The drone's hub is two horizontal plates, each 2 mm thick and 44 mm apart. We need a panel to close the gap in each of the four bays where a leg's block comes out, to keep rain, dust and spray off the power board.

Measure from the middle of the panel, on the lower plate's top face:
- Both plates have slots 2.4 × 16.4 mm, centred 52 mm to each side.
- Milled blocks at both ends leave 146.4 mm between them at the panel's inner face. Where the panel's ends meet them, their sides have a pocket 8.5 mm deep, from 14 to 30 mm up. To open the hub, its pins are punched into these pockets.
- The leg's block passes through 24.2 mm to one side. It takes up 18.3 mm of width and rises 29 mm. Where it crosses the panel, both its sides have a pocket 6 mm deep, from 5 to about 22 mm up.
- In two of the bays the block passes on the other side.

The panel carries no load; the plates hold it captive once the hub is screwed shut. We need 160 a year.

With no load to carry, this only has to stay flat and shrug off wet and chemicals. Phenolic laminate 2 mm thick does that, and it drops into the 2.4 slots with 0.4 of play.

The body is 146 long and 43.6 high, so the plates close on their blocks and not on the panel. Two tabs, 16 wide, run the full 48 over both plates. They end flush with the outer faces and need no screws.

It is routed from sheet. A round cutter can't leave a sharp corner where a tab meets the body, and a radius there would hold the panel off the plate. So each root has a relief of 3.2 diameter.

The notch is 22 wide and 32 high, which leaves nearly 2 at each side of the block and 3 above it. At the block's pockets the side gaps widen to nearly 8, over a height of 17. The pockets in the milled blocks reach 2.5 behind the panel, and leave a way in round each end, up to 14 high. So the panel alone doesn't keep dust and spray off the power board. Once the hub is shut, a plug of closed-cell foam, 10 thick, 20 high and 10 long, is pressed into each gap at the leg block's pockets from outside, until it stands out 4 on both faces of the panel, and one 12 thick, 20 high and 10 long into the inner end of the pocket at each end of the panel, where it stays clear of the hub's pins. Neutral-cure silicone seals the rest round the leg's block, the panel's edges and its tabs. It has to be cut before the hub is opened, and renewed afterwards. Both faces are plain, so the same panel turned over serves the two mirrored bays.

The model, in CadQuery:

```python
"""Leg panel."""

import math
import cadquery as cq

ARMS = 8
ARM_PITCH = 360 / ARMS
PLATE_T = 2
GAP = 44
PANEL_R, PANEL_L, PANEL_T, TAB_W, TAB_Y, TAB_PLAY, RELIEF_D = 230, 146, 2, 16, 52, 0.4, 3.2  # tabs
NOTCH_W, NOTCH_H = 22, 32
LEG_X = 170
LEG_Y = 210
LEG_AZ = math.degrees(math.atan2(LEG_Y, LEG_X))


def panel_flat(notched=False):
    """x along the panel, y up from the lower plate."""
    edge = (GAP - TAB_PLAY) / 2
    tip = GAP / 2 + PLATE_T
    inner, outer = TAB_Y - TAB_W / 2, TAB_Y + TAB_W / 2
    r = RELIEF_D / 2
    quarter = (
        cq.Workplane("XY", origin=(0, GAP / 2, 0))
        .lineTo(PANEL_L / 2, 0)
        .lineTo(PANEL_L / 2, edge)
        .lineTo(outer + RELIEF_D, edge)
        .threePointArc((outer + r, edge - r), (outer, edge))  # room for the cutter at the tabs' roots
        .lineTo(outer, tip)
        .lineTo(inner, tip)
        .lineTo(inner, edge)
        .threePointArc((inner - r, edge - r), (inner - RELIEF_D, edge))
        .lineTo(0, edge)
        .close()
        .extrude(PANEL_T)
    )
    half = quarter.union(quarter.mirror("YZ"))
    flat = half.union(half.mirror("XZ", (0, GAP / 2, 0)))
    if notched:  # the leg block passes here; foam plugs and silicone, which aren't drawn, close the gaps round it
        notch = (
            cq.Workplane("XY")
            .center(PANEL_R * math.tan(math.radians(LEG_AZ - ARM_PITCH)), 0)
            .rect(NOTCH_W, 2 * NOTCH_H)
            .extrude(PANEL_T)
            .edges("|Z")
            .fillet(2)
        )
        flat = flat.cut(notch)
    return flat


result = panel_flat(notched=True)
```
